This part carries the table bearing of a rotary stage and ties it to the posts and the motor's carrier. Datum: the rotation axis, with z = 0 on the carrier's top face and y to the rear.

- Bearing: crossed roller ring, 52 mm outside, 8 mm high, lower face at z = 3.5. Six M3 screws on a 42 mm circle reach 5.3 mm below that face. Its fixed ring begins at 29.5 mm diameter. A 25 mm coupling disc must pass up through the middle.
- Posts: 12 mm diameter, M5 threads, at x = ±41, y = -32 and +45, tops at z = 1.
- Carrier: M4 threads on a 47.14 mm square. Two 4 mm dowels at x = ±24.5, y = 16.5 stand 6 mm up. A recess 49 mm wide and 2.5 mm deep lies open round the axis.

Nothing fixed may rise above z = 12. Loads are 30 N at 50 mm radius and 1.2 N m about the axis. Bearing and dowels must share one centre closely. Yearly need: 600.

Everything here hangs on the bearing seat. I mill the part 8 mm thick from heavier 6061 plate, and bore a 52 mm H7 seat 4.5 mm deep, which puts the ring's lower face at z = 3.5.

That leaves 3.5 mm of floor, too little thread for M3 in aluminium. A boss 48 mm across and 2 mm deep hangs into the carrier's recess and brings the thread to 5 mm. The 31 mm bore clears the turning ring and lets the disc through.

The dowel holes, 4.03 mm, run right through, so they can be cut from above in the same set-up as the seat.

The M5 heads over the posts are sunk 3 mm. They stand 2 mm proud, at z = 10, and keep 4 mm of plate under them. The M4 heads sink fully. The outline is 100 × 95 mm with its front edge 41 mm from the axis, and 1 mm recesses locate the posts.

CAD program (build123d, mm):

```python
"""Top plate."""

from math import cos, radians, sin
from build123d import *

EDGE = 0.5  # chamfer of outside edges and bearing seats
LEAD = 0.3  # lead-in of holes and small ends
CLEARANCE = {3: 3.4, 4: 4.5, 5: 5.5, 6: 6.6}
COUNTERBORE = {3: 6.0, 4: 7.5, 5: 9.5}
PLATE_W, PLATE_D, PLATE_T, PLATE_R = 100, 95, 8, 3
PLATE_FRONT = 41  # axis to front edge; the extra depth behind takes the motor's cable outlet
PLATE_Y = PLATE_D / 2 - PLATE_FRONT
RIM = 9  # edge to the posts' centres
POST_M = 5
POST_SEAT_D, POST_SEAT = 12.1, 1  # locating recess for each post
UPPER_SINK = 3
POSTS = [(i * (PLATE_W / 2 - RIM), PLATE_Y + j * (PLATE_D / 2 - RIM)) for i in (-1, 1) for j in (-1, 1)]
NEMA_SQUARE = 47.14
MOTOR_M = 4
MOTOR_SCREWS = [(i * NEMA_SQUARE / 2, j * NEMA_SQUARE / 2) for i in (-1, 1) for j in (-1, 1)]
TABLE_BEARING = (10, 24, 29.5, 52, 8)  # bore, inner land, outer land, outside, width
BEARING_BORE, SEAT_D, BEARING_W = TABLE_BEARING[0], *TABLE_BEARING[3:]  # seat bored H7
RING_M = 3
OUTER_CIRCLE = 42
SEAT_DEPTH, SHOULDER_BORE = 4.5, 31  # the ring's top comes to z = 11.5, under the limit of 12
BOSS_D, BOSS_H = 48, 2  # under the top plate, for the threads of the bearing's screws
SPACER_SINK = 4.3
DOWEL_SLIP = 4.03
DOWEL_X, DOWEL_Y = 24.5, 16.5
DOWELS = [(i * DOWEL_X, DOWEL_Y) for i in (-1, 1)]


def polar(r, angle):
    return r * cos(radians(angle)), r * sin(radians(angle))


BEARING_SCREWS = [polar(OUTER_CIRCLE / 2, a) for a in range(0, 360, 60)]
DOWN = (Align.CENTER, Align.CENTER, Align.MAX)


def mouths(plane, points, d, depth=None, lead=LEAD):
    """Holes with a lead-in, into the part from a plane."""
    with Locations(plane), Locations(*points):
        Hole(d / 2, depth)
        Cone(d / 2, d / 2 + lead, lead, align=DOWN, mode=Mode.SUBTRACT)


def top_at(z):
    return Plane.XY.offset(z)


def underside_at(z):
    """Faces down; x is kept, so y is mirrored."""
    return Plane((0, 0, z), x_dir=(1, 0, 0), z_dir=(0, 0, -1))


def flipped(points):
    return [(x, -y) for x, y in points]


def end_edges(part):
    by_height = part.edges().group_by(Axis.Z)
    return by_height[0] + by_height[-1]


def plate_outline():
    with BuildSketch() as outline:
        with Locations((0, PLATE_Y)):
            RectangleRounded(PLATE_W, PLATE_D, PLATE_R)
    return outline.sketch


with BuildPart() as plate:
    extrude(plate_outline(), amount=PLATE_T)
    chamfer(end_edges(plate), EDGE)
    Cylinder(BOSS_D / 2, BOSS_H, align=DOWN)
    chamfer(plate.edges().group_by(Axis.Z)[0], LEAD)
    deck, underside = top_at(PLATE_T), underside_at(0)
    mouths(deck, [(0, 0)], SEAT_D, SEAT_DEPTH, EDGE)
    mouths(underside_at(-BOSS_H), [(0, 0)], SHOULDER_BORE)
    mouths(top_at(PLATE_T - SEAT_DEPTH), BEARING_SCREWS, RING_M)
    for points, m, sink in ((POSTS, POST_M, UPPER_SINK), (MOTOR_SCREWS, MOTOR_M, SPACER_SINK)):
        mouths(deck, points, COUNTERBORE[m], sink)
        with Locations(*points):
            Hole(CLEARANCE[m] / 2)
    mouths(underside, flipped(POSTS), POST_SEAT_D, POST_SEAT)
    mouths(underside, flipped(DOWELS), DOWEL_SLIP)

result = plate.part
```
